To close a vacuum circuit breaker, a spring and a flywheel turn a 25 mm shaft, whose cam must push a rocker's roller 17.9 mm outward. The roller, 32 mm in diameter and 14 mm wide, sits in a 17 mm fork with its axis 55 mm from the shaft's at rest; it resists with under 1 kN until the contacts touch at 11.4 mm, then with 3 x 2.5 x 96/109 + 0.8 = 7.4 kN, rising to 8.9 kN, and at full lift a latch needs time to catch. The roller must be free to return before the spring comes to rest, 164° after release, and stay free for the rest of the turn; along the shaft, the next hub is 9 mm from the roller's middle on one side and a plate 63 mm on the other, and 2,000 cams are needed a year.

The load jumps when the contacts touch, so the track has two slopes. It climbs at up to 39 mm a radian and closes the gap by about 30°, then eases to 5 mm a radian by 38°. At 7.4 kN the first slope would ask 290 N m of the shaft; the second asks 37 N m. At the touch itself the track still climbs at 20 mm a radian, so the shaft must briefly give 7.4 x 20 = 150 N m, which the flywheel helps to carry.

Full lift comes at 128° and lasts to 139°, where the 3 mm corner of the drop begins; these 11° give the latch its time. The track then drops steeply, at 142°, to its base radius of 55 - 16 = 39 mm. The roller, 16 mm in radius, is free to return fully only asin(16/55) = 17° later, at 159°. That is 5° before the spring rests, so the breaker can open at once.

The track is 13 mm wide and has 2 mm a side in the fork. At full lift, under 8.9 kN, the line contact reaches 0.418 x √(8,900 x 210,000 / (13 x 12.5)) = 1.4 GPa. It is worse where the contacts touch: there the track bends at a radius of only about 11 mm, which with the roller's 16 mm counts as 6.5 mm, and 7.4 kN gives 0.418 x √(7,400 x 210,000 / (13 x 6.5)) = 1.8 GPa. That needs a hardened surface, hence 42CrMo4.

The 40 mm hub lies wholly on the side with room, and an 8 mm cross pin fixes it. Casting gives hub and outline together; track and bore are machined, the track hardened and the bore ground.

The part in FreeCAD (millimetres):

```python
"""Closing cam, as it stands at release: the roller lies toward -z, and the cam turns from y toward z.
x runs along the shaft from the track's plain face; the roller's middle is at x = 6.5, and the side with room is +x."""

import math
import FreeCAD as App
import Part
from FreeCAD import Vector

POLE_Y = 370
GAP = 10
WIPE = 5.75
FORK_Z = 1030
MAIN = (274, FORK_Z)  # shaft centres as y, z
ROLLER = (165, 1275)
DRIVE_ARM = MAIN[0] - ROLLER[0]
CAM_BASE, CAM_W, CAM_ROLLER, CAM_BORE, CAM_HUB_D, CAM_PIN_D = 39, 13, (12, 32, 15, 26), 25, 40, 8
CAM_LIFT = (GAP + WIPE) * DRIVE_ARM / (POLE_Y - MAIN[0])
CAM_DROP = 142
CAM_SLOPES = ((2, 0), (20, 39), (38, 5), (70, 4.1), (100, 2.4), (128, 0))  # degrees, and mm of lift a radian: steep across the gap, shallow in the wipe
X, Y = Vector(1, 0, 0), Vector(0, 1, 0)


def polar(radius, degrees):
    return Vector(0, radius * math.cos(math.radians(degrees)), radius * math.sin(math.radians(degrees)))


def spread(first, last, count):
    return [first + (last - first) * k / (count - 1) for k in range(count)]


def spline(points, first, last):
    """Cubic spline through the points, with these derivatives at its ends and the chord length as its parameter."""
    steps = [a.distanceToPoint(b) for a, b in zip(points, points[1:])]
    slopes = [first] + [Vector() for _ in points[2:]] + [last]
    # Equal curvature on both sides of each inner point, solved by repeated sweeps
    for _ in range(80):
        for i in range(1, len(points) - 1):
            a, b = steps[i - 1], steps[i]
            chords = (points[i] - points[i - 1]) * (3 * b / a) + (points[i + 1] - points[i]) * (3 * a / b)
            slopes[i] = (chords - slopes[i - 1] * b - slopes[i + 1] * a) * (0.5 / (a + b))
    poles, knots = [points[0]], [0.0]
    for i, step in enumerate(steps):
        poles += [points[i] + slopes[i] * (step / 3), points[i + 1] - slopes[i + 1] * (step / 3)]
        knots.append(knots[-1] + step)
    poles.append(points[-1])
    curve = Part.BSplineCurve()
    curve.buildFromPolesMultsKnots(poles, [4] + [2] * (len(points) - 2) + [4], knots, False, 3)
    return curve


def blend_hub(casting, x, d, radius=2):
    """Fillets the hub of this diameter where it leaves the face at x."""
    edges = [
        e for e in casting.Edges
        if isinstance(e.Curve, Part.Circle) and abs(2 * e.Curve.Radius - d) < 0.01 and abs(e.CenterOfMass.x - x) < 0.01
    ]
    return casting.makeFillet(radius, edges)


def cam_rise(stock):
    """Points of the rising flank, one roller's radius inside the roller's path. Spring and flywheel together carry the stroke to its end."""
    path = [(*CAM_SLOPES[0], 0)]
    for (start, first), (end, last) in zip(CAM_SLOPES, CAM_SLOPES[1:]):
        for turn, slope in list(zip(spread(start, end, 4), spread(first, last, 4)))[1:]:
            path.append((turn, slope, path[-1][2] + math.radians(turn - path[-1][0]) * (slope + path[-1][1]) / 2))
    to_size, r = CAM_LIFT / path[-1][2], CAM_ROLLER[1] / 2
    centres = [(CAM_BASE + r + lift * to_size, -90 - turn, slope * to_size) for turn, slope, lift in path]
    return [polar(radius, a) - polar(r - stock, a + math.degrees(math.atan2(slope, radius))) for radius, a, slope in centres]


def closing_cam_casting(stock=0):
    """Rises while the spring runs down, dwells, and drops before the spring is at rest, so that the breaker can trip at once. stock: on its track."""
    top = CAM_BASE + CAM_LIFT
    on_flank = lambda radius, turn: polar(radius + stock, -90 - turn)
    along = lambda turn: polar(1, -180 - turn)
    start, high, drop = CAM_SLOPES[0][0], CAM_SLOPES[-1][0], CAM_DROP + math.degrees(stock / top)

    def corner(radius, r):
        """Fillet between the drop and the arc of this radius, r < 0 inside the arc: its turn on the arc, and its points from arc to drop."""
        out = radius + r
        lean = math.asin(r / (out + stock))
        turn = drop + math.degrees(lean)
        centre = on_flank(out, turn)
        middle = centre + (on_flank(radius, drop) - centre).normalize() * abs(r)
        on_drop = polar((out + stock) * math.cos(lean), -90 - drop)
        return turn, [on_flank(radius, turn), middle, on_drop]

    top_end, top_corner = corner(top, -(3 + stock))
    base_start, base_corner = corner(CAM_BASE, 10 - stock)
    track = [
        spline(cam_rise(stock), along(start), along(high)),
        Part.Arc(*[on_flank(top, a) for a in spread(high, top_end, 3)]),
        Part.Arc(*top_corner),
        Part.LineSegment(top_corner[-1], base_corner[-1]),
        Part.Arc(*reversed(base_corner)),
        Part.Arc(*[on_flank(CAM_BASE, a) for a in spread(base_start, 360 + start, 3)]),
    ]
    casting = Part.Face(Part.Wire([curve.toShape() for curve in track])).extrude(X * CAM_W)
    casting = casting.fuse(Part.makeCylinder(CAM_HUB_D / 2, 34 - CAM_W, X * CAM_W, X))
    return blend_hub(casting, CAM_W, CAM_HUB_D)


def cam_shaft_seat(cam, length, pin):
    cam = cam.cut(Part.makeCylinder(CAM_BORE / 2, length, Vector(), X))
    return cam.cut(Part.makeCylinder(CAM_PIN_D / 2, 2 * CAM_HUB_D, Vector(pin, -CAM_HUB_D, 0), Y))


cam = cam_shaft_seat(closing_cam_casting(), 34, 25)

result = cam
Part.show(result)
```
